Design a stiffener for the long edges of an equipment base, a 9.5 mm aluminium plate that overhangs its supports. The whole unit weighs about 60 kg and is lifted by eyes near its corners, 535 mm apart along each edge. Each edge then carries about 300 N between them.

Datum is the plate's outer edge and the midpoint of the stiffener. The plate has three M6 threads right through it, 12.7 mm in from the edge: one at the midpoint and one 170 mm to either side. A floor sheet lies on top, so no screw may come through.

The stiffener goes underneath. The eyes leave about 480 mm of free length, and a moving track passes 110 mm below the plate. Spray and stones come up from it. One for each side of the unit, 80 a year.

A flat bar under the edge doubles the plate's thickness where it bends most. I cut it from 9.5 mm 6061-T6, the same metal as the plate, so the two make no galvanic pair in the spray. The stainless screws do make one with both, but they are small beside the aluminium, which keeps the attack slow, and threadlocker seals their threads. It is laser-cut, drilled in a jig and left bare.

It is 400 mm long, which keeps it clear of the lifting eyes, and 25.4 mm wide, which puts its screws on the centreline and its side flush with the plate's edge. If it took the whole 300 N alone over 535 mm, the moment would be 20 Nm. Counting only the 12 mm of width beside the middle screw's head, the stress is 111 MPa, less than half the metal's yield.

The three holes are countersunk from below, so nothing hangs down to catch. A 16 mm screw then reaches 6.5 mm into the plate and stops 3 mm short of the floor sheet. The bar is symmetrical and fits either side.

The part in build123d (millimetres):

```python
"""Side rail. The origin is at mid-length on the centreline of its upper face, which lies against the plate, 12.7 mm in from the plate's outer edge; x runs along the bar and z points up."""

import math
from build123d import *

X, Y, Z = Vector(1, 0, 0), Vector(0, 1, 0), Vector(0, 0, 1)  # forward, left, up
CUT = Mode.SUBTRACT
PLATE_10 = 9.53
CLEAR = {3: 3.4, 4: 4.5, 5: 5.5, 6: 6.6, 8: 9, 10: 11, 12: 13.5, 16: 17.5}
G_1_4 = 13.16
CLEAR[G_1_4] = 14
RAIL_L = 400
RAIL_W = 25.4
RAIL_SCREWS = (-170, 0, 170)


def at_z(z):
    return Plane.XY.offset(z)


def spot(at, way=Z, x=None):
    """A place whose z axis points along way."""
    return Plane(Vector(at), x_dir=x or (Y if abs(Vector(way).X) > 0.9 else X), z_dir=way).location


def outline(plane, corners):
    """A closed sketch through corners (u, v) or (u, v, radius)."""
    points, runs = [Vector(c[0], c[1]) for c in corners], []
    for k, (p, corner) in enumerate(zip(points, corners)):
        if len(corner) == 2:
            runs.append([p])
            continue
        a, b = (points[k - 1] - p).normalized(), (points[(k + 1) % len(points)] - p).normalized()
        half, r = math.radians(a.get_angle(b)) / 2, corner[2]
        runs.append([p + a * (r / math.tan(half)), p + (a + b).normalized() * (r / math.sin(half) - r), p + b * (r / math.tan(half))])
    with BuildSketch(plane) as sketch:
        with BuildLine():
            for k, run in enumerate(runs):
                if (runs[k - 1][-1] - run[0]).length > 1e-6:
                    Line(runs[k - 1][-1], run[0])
                if len(run) == 3:
                    ThreePointArc(*run)
        make_face()
    return sketch.sketch


def rectangle(u0, u1, v0, v1, r=0):
    return [(u, v, r) if r else (u, v) for u, v in ((u0, v0), (u1, v0), (u1, v1), (u0, v1))]


def block(x0, x1, y0, y1, z0, z1, r=0, mode=Mode.ADD):
    extrude(outline(at_z(z0), rectangle(x0, x1, y0, y1, r)), z1 - z0, mode=mode)


def rods(points, way, d, length, mode=Mode.ADD):
    with Locations(*[spot(p, way) for p in points]):
        Cylinder(d / 2, length, align=(Align.CENTER, Align.CENTER, Align.MIN), mode=mode)


def holes(points, way, d, depth):
    rods(points, way, d, depth, CUT)


def countersunk(points, way, d, t):
    """Holes for ISO 10642 screws."""
    holes(points, way, CLEAR[d], t)
    with Locations(*[spot(p, way) for p in points]):
        Cone(1.12 * d, d / 2, 0.62 * d, align=(Align.CENTER, Align.CENTER, Align.MIN), mode=CUT)


with BuildPart() as rail:
    block(-RAIL_L / 2, RAIL_L / 2, -RAIL_W / 2, RAIL_W / 2, -PLATE_10, 0, 3)
    countersunk([(x, 0, -PLATE_10) for x in RAIL_SCREWS], Z, 6, PLATE_10)

result = rail.part
```
